A double-ended arm swaps two wafers by turning 180° to and fro. Its upright shaft must carry it, turn it and bring separate suction to each end. Heights are from the lower bearing's underside.
- Two ball bearings, 12 × 21 × 5 mm, at 0 to 5 and 49 to 54 mm. Both go on from below; the shaft locates the upper one.
- A cover with a 15.5 mm hole lies at 54 to 57 mm.
- The arm's hub, bore 12 mm, sits at 75 to 88.5 mm. A 2 mm cross pin secures it at 79.5 mm.
- The arm lies on top at 88.5 mm, with ports 3 mm either side of the axis, each sealed by an O-ring 2.5 × 1 mm.
- A belt pulley, bore 12 mm, sits at -18.5 to -2.5 mm, its set screw at -6 mm.
- Hoses join below by M3 barbs.
- Torque 0.22 N·m; suction up to 80 kPa.
- Clean room. 120 a year.

Suction has to reach both arm ends separately, so two 2.5 mm passages run the whole length, 3 mm either side of the axis. They end in M3 threads for the barbs below and in 0.78 mm deep O-ring beds on top, where the arm squeezes the 1 mm cord by 0.22 mm. As the arm only turns to and fro, the hoses can follow and no rotary seal is needed.

The shaft is turned from stainless steel 303 and its seats are ground. Between the bearing seats it is 0.02 mm under 12 mm, so the upper bearing slides freely there before it is pressed against the 14 mm collar. The collar passes the cover with 0.75 mm of room and also supports the hub. Reliefs 0.9 mm wide let the grinding wheel run out at both shoulders.

The hub's seat is 0.03 mm over size for a press fit. Its pin hole crosses between the passages, 0.75 mm from each. A flat takes the pulley's set screw.

The model, in OpenSCAD:

```openscad
// Exchange shaft. One passage for each end of the arm; O-rings in its top seal them to the arm.
// The lower bearing's underside, from which the brief counts its heights, is at z = 150 here.

$fn = 96;
eps = 0.01;

SPRING_PIN = 2;
BEARING_W = 5;
IN_BEARING = 0.005;
PRESSED = 0.03;
SLIP = 0.02;
RELIEF = 0.9;
RING_BED = 0.78;
FLAT_L = 7;
BARB_THREAD = 4.5;
CENTRE_HOLE = 2.5;
ARM_Z = 238.5;
CARRIER_Z = [150, 204];
TURN_BELT_Z = 136;
HUB_Z = 225;
HUB_PIN_Z = HUB_Z + 4.5;
PASSAGE_X = 3;
SIDES = [-1, 1];

// A shaft from z = start through [diameter, z] steps, chamfered at both ends.
module stepped(start, steps, edge = 0.3) {
    points = [
        for (i = [0 : len(steps) - 1]) each [
            [steps[i][0] / 2, i == 0 ? start : steps[i - 1][1]],
            [steps[i][0] / 2, steps[i][1]]
        ]
    ];
    n = len(points);
    first = points[0][0];
    last = points[n - 1][0];
    z = points[n - 1][1];
    rotate_extrude()
        polygon([
            [0, start], [first - edge, start], [first, start + edge],
            for (i = [1 : n - 2]) points[i],
            [last, z - edge], [last - edge, z], [0, z]
        ]);
}

// Steps of a ground seat that ends in a relief at a shoulder.
function up_to_shoulder(d, z) = [[d, z - RELIEF], [round(d) - 0.4, z]];

// Steps for a pair of bearings. The upper one slides over the stretch between the seats.
function two_seats(d, ends) = [
    [d - SLIP, ends[0]],
    [d + IN_BEARING, ends[0] + BEARING_W],
    [d - SLIP, ends[1] - BEARING_W],
    each up_to_shoulder(d + IN_BEARING, ends[1])
];

function from_shoulder(z, d, end) = [[round(d) - 0.4, z + RELIEF], [d, end]];

low = TURN_BELT_Z - 5;

difference() {
    stepped(low, [
        each two_seats(12, CARRIER_Z),
        [14, HUB_Z],
        each from_shoulder(HUB_Z, 12 + PRESSED, ARM_Z)
    ]);

    for (s = SIDES) translate([s * PASSAGE_X, 0, 0]) {
        translate([0, 0, low - eps])
            cylinder(d = 2.5, h = ARM_Z - low + 2 * eps);
        translate([0, 0, low - eps])
            cylinder(d = 3, h = BARB_THREAD + eps);
        translate([0, 0, ARM_Z - RING_BED])
            cylinder(d = 4.6, h = RING_BED + eps);
    }

    translate([0, 0, low - eps])
        cylinder(r1 = CENTRE_HOLE / 2 + eps, r2 = 0, h = CENTRE_HOLE / 2 + eps);

    translate([-4, 5.5, TURN_BELT_Z + 8 - FLAT_L / 2])
        cube([8, 1.5, FLAT_L]);

    translate([0, 7, HUB_PIN_Z])
        rotate([90, 0, 0])
            cylinder(d = SPRING_PIN, h = 14);
}
```
